Cutting tips on a flame torch are changed by hand, and this nut presses the tip's cone into its seat. The tip has a flange 20 mm in diameter, below which its 15 mm body goes on for 36 mm and then tapers to the end, 55 mm below the flange; the brass torch body has an M22 x 1.5 internal thread that starts 0.5 mm below the flange's underside and ends with the barrel's mouth, 15 mm below it. A clamp surrounds the barrel to 1 mm above that mouth, so the spanner must work below it, with up to about 40 N m, close to the flame; 300 go into new machines each year.

The thread's outside and the tip's body leave little between them, so the sizes follow closely: a 15.5 mm bore passes the tip, and the 20 mm end face presses on the whole ring of flange outside it.

Brass like the torch body expands with it, so heat does not change the fit. The nut is turned and threaded in one piece from hexagon bar, 27 mm across flats.

The thread is 13 mm long, followed by a 3 mm relief. The hexagon then starts 1 mm below the barrel's mouth, so it never bottoms there and all the force goes into the cone. At 26 mm long it gives a spanner room well below the clamp, and 13 mm of the tip still stands out.

The relief is the weakest place, with 2 mm of wall. It carries only torque: 40 N m gives about 44 MPa of shear.

CAD program (build123d, mm):

```python
"""Nozzle nut. The hexagon's lower end lies on z = 0; the end face at z = 42 meets the underside of the tip's flange."""

import math
from build123d import *

NOZZLE_D = 15
NUT_D, NUT_PITCH, NUT_THREAD_L, NUT_RELIEF = 22, 1.5, 13, 3  # M22 x 1.5
NUT_AF, NUT_HEX_L = 27, 26
EDGE = 0.5  # the turned profile reaches this far past the hexagon's corners


def outline(points, plane=Plane.XY):
    """A polygon as a sketch, whichever way its points run."""
    turn = sum(a[0] * b[1] - a[1] * b[0] for a, b in zip(points, [*points[1:], points[0]]))
    with BuildSketch(plane) as sketch:
        Polygon(*(points if turn > 0 else points[::-1]), align=None)
    return sketch.sketch


def half_section(*points):
    """Half of a turned piece's section, as (radius, z)."""
    return outline(points, Plane.XZ)


NUT_BORE, NUT_CORNER, NUT_ROOT, NUT_L = NOZZLE_D + 0.5, NUT_AF / math.sqrt(3), NUT_D / 2 - 0.8 * NUT_PITCH, NUT_HEX_L + NUT_RELIEF + NUT_THREAD_L
NUT_CHAMFER = [(NUT_AF / 2 - 2, 0), (NUT_CORNER + EDGE, NUT_CORNER + EDGE + 2 - NUT_AF / 2)]
NUT_NOSE = [(NUT_D / 2 - 1, NUT_L), (NUT_D / 2, NUT_L - 1)]

neck = [(NUT_CORNER + EDGE, NUT_HEX_L), (NUT_ROOT, NUT_HEX_L), (NUT_ROOT, NUT_HEX_L + NUT_RELIEF), (NUT_D / 2, NUT_HEX_L + NUT_RELIEF)]
with BuildPart() as nut:
    with BuildSketch():
        RegularPolygon(NUT_CORNER, 6)
    extrude(amount=NUT_L)
    revolve(half_section((NUT_BORE / 2, 0), *NUT_CHAMFER, *neck, *NUT_NOSE[::-1], (NUT_BORE / 2, NUT_L)), Axis.Z, mode=Mode.INTERSECT)

result = nut.part
```
